Needed: a clamp that holds a barbecue's gas inlet up against its seat in the base. The inlet is a 14 mm hexagon bar lying level, with corners at top and bottom. Datum: the bar's axis, at the middle of the seat.

- The seat is a vee 4 mm thick over the top corner.
- Two downward-facing bosses, 9 mm across, lie 14.1 mm above the axis and 17 mm to either side, with M4 threads.
- A cast rib begins 11.5 mm along the bar towards the hose. It ties two cheeks that hold the bar's flats, with 0.05 mm of play at each, against the hose nut's 20 Nm.
- A sheet-metal tray lies 16 mm below the axis.
- If the grill is lifted with its hose hanging, 4 N act at least 94 mm out along the bar, where the hose leaves its ferrule.
- Outdoor damp.
- 20,000 a year.

A strap bent like a hat does this in one piece: two feet on the bosses, two sides past the flats, and a crown under the bottom corner. Stainless steel 304, 1.5 mm thick, needs no coat and can be pierced, bent and cut off in one progressive die.

The crown's inside lies 22.2 mm below the feet, just at the hexagon's lower corner. The feet are overbent by 5 degrees, so the screws press the bar into its vee. The sides stand 1.2 mm clear of the flats, and only the vee decides where the bar sits. The underside is 9.6 mm below the axis, clear of the tray.

The strap is 18 mm wide and ends 2.5 mm short of the rib. The hanging hose tips the bar over the strap's edge: 4 × 96 / 11 is about 35 N, or 71 N if the hose bows out another 100 mm before it hangs. Either is little for two M4 screws.

The part in FreeCAD (millimetres):

```python
"""Pipe saddle, drawn upside down: z = 0 is the bosses' face, 14.1 mm above the bar's axis, and z runs down from it.

The feet are drawn flat, as the screws hold them; the die overbends them by 5 degrees.
"""

from math import sqrt

import FreeCAD as App
import Part
from FreeCAD import Vector

STRAP_T, STRAP_W, BEND_R, STRAP_END = 1.5, 18, 2, 8
SADDLE_HOLE = 17
SADDLE_RISE = 6
SADDLE_PLAY = 1.2
ADAPTER_AF = 14
ADAPTER_R = ADAPTER_AF / sqrt(3)  # to the hexagon's corners
SCREWS = {4: (8, 3.1, 0.7, 4.5), 5: (9.5, 3.7, 0.8, 5.5)}


def hat(half, height, hole_x, width, t=STRAP_T):
    """Strap shaped like a hat, with its feet on z = 0."""
    end, inside, outside = hole_x + STRAP_END, half - t / 2, half + t / 2
    side = [(end, 0), (end, t), (outside, t), (outside, height)]
    under = [(-inside, 0), (-inside, height - t), (inside, height - t), (inside, 0)]
    outline = side + [(-x, z) for x, z in side[::-1]] + under
    points = [Vector(x, -width / 2, z) for x, z in outline]
    strip = Part.Face(Part.makePolygon(points + points[:1])).extrude(Vector(0, width, 0))

    def at_bend(edge):
        # only the edges along Y have their middle on y = 0
        middle = edge.CenterOfMass
        return abs(middle.y) < 1e-4 and abs(middle.x) < outside + t / 2

    def outermost(edge):
        z = edge.CenterOfMass.z
        return min(abs(z), abs(z - height)) < 1e-4

    # inner, then outer radii of the bends
    inner = [e for e in strip.Edges if at_bend(e) and not outermost(e)]
    strip = strip.makeFillet(BEND_R, inner)
    outer = [e for e in strip.Edges if at_bend(e) and outermost(e)]
    return strip.makeFillet(BEND_R + t, outer)


holes = [-SADDLE_HOLE, SADDLE_HOLE]
d = SCREWS[4][3]

piece = hat(
    (ADAPTER_AF + STRAP_T) / 2 + SADDLE_PLAY,
    SADDLE_RISE + 2 * ADAPTER_R + STRAP_T,
    SADDLE_HOLE,
    STRAP_W,
)
result = piece.cut(
    [Part.makeCylinder(d / 2, 4 * STRAP_T, Vector(x, 0, -2 * STRAP_T)) for x in holes]
)
Part.show(result)
```
